- Spindle of a small outrunner motor that drives a propeller anticlockwise, seen from above, at up to 25,000 rpm.
- Datum: the motor's mounting face, z up.
- Bearings: bores 3.995 to 4.000, inner rings 5.6 across, at z 0 to 4 and 9.3 to 13.3. The rotor must go in and out by hand, with no press force through the balls.
- Below the lower bearing: a 0.5 shim, then a 0.6 thick clip to DIN 6799, size 3.2. An 8 mm hole in the arm gives room there.
- Rotor bell: bore 5.000 to 5.008, z 17.4 to 20.3, fixed for good.
- Propeller: seated at z 20.3, bore 5.05 at its narrowest, hub at least 6.5 high. An M3 screw from above clamps it with 500 N.
- Thrust 9 N upward. The bell passes the torque straight to the propeller.
- Needed: 3,000 a year.

Every fit lies on one axis, so this is a turned part. Stainless steel 420 can be hardened for the journal.

The journal is 3.995 mm h5, which gives 0 to 0.010 mm of play in the bearings and never a press. A collar rests on the upper inner ring. Its foot is 5.4 mm across, so it touches only that ring, then it widens to 6.5 mm to shoulder the bell. The bell's seat is 5.02 mm h5, tight by 0.007 to 0.020 mm.

A groove 3.2 mm across holds the clip that takes the thrust: 9 N over 8 mm² is about 1 MPa.

Above the bell a 4.96 mm pilot centres the propeller. It stands 6 mm high, below the lowest hub, so the screw always clamps the hub and not the shaft. The M3 thread is 7 mm deep, right-hand, because drag on an anticlockwise propeller tightens it. The thin wall round it carries 500 / 12.3 = 41 MPa.

The part in build123d (millimetres):

```python
"""Motor shaft."""

from build123d import *

BEARING_BORE = 4
STATOR_H = 6
STATOR_Z = 7.3
TUBE_H = STATOR_Z + STATOR_H
BELL_TOP = 20.3
CEILING_Z = 17.4
SHAFT_D, SHAFT_PRESS, COLLAR_D, COLLAR_FOOT_D = 5, 0.02, 6.5, 5.4
SHAFT_END, SHAFT_TOP, SHAFT_THREAD, SHAFT_DRILL = -2.2, 26.3, 7, 8.5  # hubs from 6.5 high are clamped
JOURNAL_D = BEARING_BORE - 0.005  # h5: never tight in the 684's P5 bore, so the bell slides in and out by hand
PILOT_D = 4.96  # a slip fit in the propeller
SHIM_T = 0.5
CLIP_GROOVE_D = 3.2
CLIP_T = 0.6
CLIP_GROOVE_W = CLIP_T + 0.05
LEAD_IN = 0.3


def outline(corners, plane=Plane.XY):
    """A polygon through (u, v) or (u, v, corner radius)."""
    with BuildSketch(plane) as sketch:
        with BuildLine():
            Polyline(*(c[:2] for c in corners), close=True)
        make_face()
        for u, v, radius in (c for c in corners if len(c) == 3):
            fillet(sketch.vertices().sort_by_distance((u, v, 0))[0], radius)
    return sketch.sketch


journal, seat, pilot = JOURNAL_D / 2, (SHAFT_D + SHAFT_PRESS) / 2, PILOT_D / 2
groove = (-SHIM_T - CLIP_GROOVE_W, -SHIM_T)
section = outline([
    (0, SHAFT_END), (journal - LEAD_IN, SHAFT_END), (journal, SHAFT_END + LEAD_IN), (journal, groove[0]),
    (CLIP_GROOVE_D / 2, groove[0]), (CLIP_GROOVE_D / 2, groove[1]), (journal, groove[1]), (journal, TUBE_H),
    (COLLAR_FOOT_D / 2, TUBE_H), (COLLAR_D / 2, TUBE_H + (COLLAR_D - COLLAR_FOOT_D) / 2), (COLLAR_D / 2, CEILING_Z),
    (seat, CEILING_Z), (seat, BELL_TOP - LEAD_IN), (pilot, BELL_TOP), (pilot, SHAFT_TOP - LEAD_IN), (pilot - LEAD_IN, SHAFT_TOP),
    (0, SHAFT_TOP)], Plane.XZ)
with BuildPart() as shaft:
    revolve(section, Axis.Z)
    with Locations((0, 0, SHAFT_TOP)):
        Hole(2.5 / 2, SHAFT_DRILL)
        Hole(3 / 2, SHAFT_THREAD)  # M3

result = shaft.part
```
